A toy conveyor's gearmotor lies on a flat seat. One part is wanted for two jobs: clamping the gearbox down onto the seat and, as a pedestal, carrying the seat above the base.

- Datum: the middle of the seat, x toward the output shaft, y toward the output face.
- The gearbox is 18.6 mm wide and 22.5 mm high. A 3 mm hole passes through it along y at x = -3.2, 2.5 mm up. A boss 4 mm across stands 2 mm out of the output face at x = 6.2, 11.25 mm up.
- Seat and base both take 2 mm screws at (±2.5, ±12.5), with heads 3.5 mm across.
- As pedestal it is 22 to 30 mm high and takes two 2 mm screws in its top at (0, ±5).
- The belt's edge runs at y = 16.5.
- The drive can twist the gearbox about y with 0.08 N·m.
- 100,000 a year, indoors.

Both jobs suit an upside-down U in moulded ABS, 14 mm long and 24.85 mm high. Its opening is 18.8 mm wide at the top and only 22.35 mm high. Over a 22.5 mm gearbox the feet stop 0.15 mm short, so the screws pull the roof tight. The twist is then about 80 N·mm ÷ 14 mm = 6 N at the roof's edges, little for two screws.

A peg on each leg snaps into the gearbox's hole and locates the clamp along x. The boss stands out further than the 1.25 mm leg is thick, so a groove with 0.3 mm of play runs up into a widened end flange.

Arches in the legs clear the screw heads. Feet 29.6 mm over all leave 1.7 mm to the belt. The 2.5 mm roof has pilot holes for what stands on the pedestal. The arches and pegs cost two slides in the mould, but one mould makes both pieces.

CAD program (CadQuery, mm):

```python
"""U bracket, about the middle of its feet's undersides; on the clamp these lie CLAMP_GAP above the seat."""

import math
import cadquery as cq

LENGTH, HEIGHT = 210, 125
FINE_DRAFT = 0.6
PILOT_D = 1.6
CLEAR_D = 2.2
PAN_H = 1.4
GRID = 5
STRIP_T = 0.5
PLATE_T = 2.5
BASE_Z = PAN_H + STRIP_T + 0.3  # the base's underside, above the table
DECK_Z = BASE_Z + PLATE_T
LONG_L = 122
LONG_HOLES = 24
LONG_END_HOLE = (LONG_HOLES - 1) * GRID / 2
CROSS_L = 60
DISC_D = 36
BELT_T = 2
CENTRES = LENGTH - DISC_D - 2 * BELT_T
EAR_SPAN = 3 * GRID
TOP_X, TOP_Z = -LONG_L / 2 - LONG_END_HOLE + EAR_SPAN / 2, HEIGHT - BELT_T - DISC_D / 2
BOX_H = 22.5
BOX_W = 18.6
MOUNT_X = -20.6
BOSS_X, BOSS_D, BOSS_H = -11.2, 4, 2  # the TT gearmotor's locating boss, on the face with the output
BRACKET_L, BRACKET_TOP, BRACKET_WALL, BRACKET_IN = 14, 2.5, 1.25, BOX_W + 0.2
CLAMP_GAP = 0.15  # under the clamp's feet, so that its screws draw it onto the gearbox
BRACKET_ROOM = BOX_H - CLAMP_GAP
BRACKET_H = BRACKET_ROOM + BRACKET_TOP
BRACKET_SPAN, BRACKET_FEET, BRACKET_FOOT_T = 5 * GRID, 29.6, 2.5
FLANGE_T, FLANGE_Y, FLANGE_DROP, BRACKET_EDGE = 1.4, 12.8, 1.2, 1
ARCH_W, MULLION_W, ARCH_TOP, TOP_HOLE_D, TOP_HOLE_SINK = 3.8, 1.4, 13, 3.6, 1.2
PEG_W, PEG_IN, PEG_LAND = 2.4, 0.6, 0.3  # a peg on each leg snaps into the TT gearmotor's lower mounting hole
BOSS_PLAY, BOSS_WAY_R = 0.3, 0.5  # a groove inside the clamp's far leg clears the TT gearmotor's boss; the pedestal stands the other way round
SADDLE_T = 2.5
PEDESTAL_X = CROSS_L / 2
SADDLE_Z = DECK_Z + BRACKET_H
CLAMP_Z = SADDLE_Z + SADDLE_T
LOW_Z = CLAMP_Z + BOX_H / 2
INCLINE = math.degrees(math.asin((TOP_Z - LOW_Z) / CENTRES))


def sin(angle):
    return math.sin(math.radians(angle))


def cos(angle):
    return math.cos(math.radians(angle))


def tan(angle):
    return math.tan(math.radians(angle))


def on_beam(along):
    """The point that lies so far from the conveyor's top axle, on the line from there to the gearbox's output shaft."""
    return cq.Vector(TOP_X + along * cos(INCLINE), 0, TOP_Z - along * sin(INCLINE))


LOW = on_beam(CENTRES)
PEG_X = LOW.x + MOUNT_X - PEDESTAL_X
BOSS_WAY_X, BOSS_WAY_Z = LOW.x + BOSS_X - PEDESTAL_X, BOX_H / 2 - CLAMP_GAP
SIDES = (-1, 1)


def bracket_room(length):
    """The opening of the U."""
    top = BRACKET_IN / 2
    bottom = top + BRACKET_ROOM * tan(FINE_DRAFT)
    return (
        cq.Workplane("YZ")
        .polyline([(-bottom, 0), (bottom, 0), (top, BRACKET_ROOM), (-top, BRACKET_ROOM)])
        .close()
        .extrude(length / 2, both=True)
    )


def bracket_arch():
    """One of the two arches in each leg, which clear the screw heads."""
    return (
        cq.Workplane("XZ")
        .moveTo(-ARCH_W / 2, BRACKET_FOOT_T)
        .lineTo(ARCH_W / 2, BRACKET_FOOT_T)
        .lineTo(ARCH_W / 2, ARCH_TOP - ARCH_W / 2)
        .threePointArc((0, ARCH_TOP), (-ARCH_W / 2, ARCH_TOP - ARCH_W / 2))
        .close()
        .extrude(BRACKET_FEET, both=True)
    )


def boss_way():
    """The groove up one leg and its foot, by which the clamp passes down over the gearmotor's boss."""
    floor = cq.Plane(
        origin=(BOSS_WAY_X, BOX_W / 2 + BOSS_H + BOSS_PLAY, BOSS_WAY_Z),
        xDir=(1, 0, 0),
        normal=(0, -cos(FINE_DRAFT), -sin(FINE_DRAFT)),
    )
    width = BOSS_D + 2 * BOSS_PLAY
    return (
        cq.Workplane(floor)
        .center(0, -BOX_H / 2)
        .slot2D(BOX_H + width, width, 90)
        .extrude(2 * BOSS_H)
        .faces(">Y")
        .edges()
        .fillet(BOSS_WAY_R)
    )


legs = BRACKET_IN + 2 * BRACKET_WALL + 2 * BRACKET_ROOM * tan(FINE_DRAFT)
top_plane = cq.Workplane("XY", origin=(0, 0, BRACKET_H))
pocket_y = (legs - 2 * BRACKET_H * tan(FINE_DRAFT) + BRACKET_L) / 2

bracket = (
    cq.Workplane("XY")
    .rect(BRACKET_L, 2 * FLANGE_Y)
    .extrude(BRACKET_H - FLANGE_DROP, taper=FINE_DRAFT)
    .copyWorkplane(top_plane)
    .pushPoints([(0, side * pocket_y) for side in SIDES])
    .rect(BRACKET_L - 2 * FLANGE_T, BRACKET_L)
    .cutBlind(-BRACKET_H, taper=FINE_DRAFT)
)
for width, height in ((legs, BRACKET_H), (BRACKET_FEET, BRACKET_FOOT_T)):
    bracket = bracket.union(cq.Workplane("XY").rect(BRACKET_L, width).extrude(height, taper=FINE_DRAFT))
bracket = bracket.faces(">Z").edges("|X").fillet(BRACKET_EDGE)

# Behind the groove the flange is as wide as the arch leaves room for
flange_w, flange_d = (BRACKET_L - MULLION_W) / 2 - ARCH_W, FLANGE_Y - BRACKET_IN / 2
bracket = bracket.union(
    cq.Workplane("XY")
    .center((BRACKET_L - flange_w) / 2, FLANGE_Y - flange_d / 2)
    .rect(flange_w, flange_d)
    .extrude(BOSS_WAY_Z + BOSS_D / 2 + BOSS_PLAY + BRACKET_WALL, taper=FINE_DRAFT)
)
bracket = bracket.cut(bracket_room(2 * BRACKET_L)).cut(boss_way())
for side in SIDES:
    bracket = bracket.cut(bracket_arch().translate((side * (ARCH_W + MULLION_W) / 2, 0, 0)))

tip, root = BOX_W / 2 - PEG_IN, BRACKET_IN / 2 + BRACKET_WALL / 2
for side in SIDES:
    bracket = bracket.union(
        cq.Workplane("YZ", origin=(PEG_X, 0, 0))
        .polyline([
            (side * root, BRACKET_FOOT_T),
            (side * tip, BRACKET_FOOT_T),
            (side * tip, BRACKET_FOOT_T - PEG_LAND),
            (side * root, BRACKET_FOOT_T - PEG_LAND - root + tip),
        ])
        .close()
        .extrude(PEG_W / 2, both=True)
    )

bracket = (
    bracket.copyWorkplane(cq.Workplane("XY", origin=(0, 0, BRACKET_FOOT_T)))
    .rarray(GRID, BRACKET_SPAN, 2, 2)
    .hole(CLEAR_D, BRACKET_FOOT_T)
    .copyWorkplane(top_plane)
    .rarray(GRID, GRID, 2, 4)
    .cboreHole(PILOT_D, TOP_HOLE_D, TOP_HOLE_SINK, BRACKET_TOP)
    .copyWorkplane(top_plane)
    .rarray(GRID, GRID, 3, 3)
    .hole(PILOT_D, BRACKET_TOP)
)

result = bracket
```
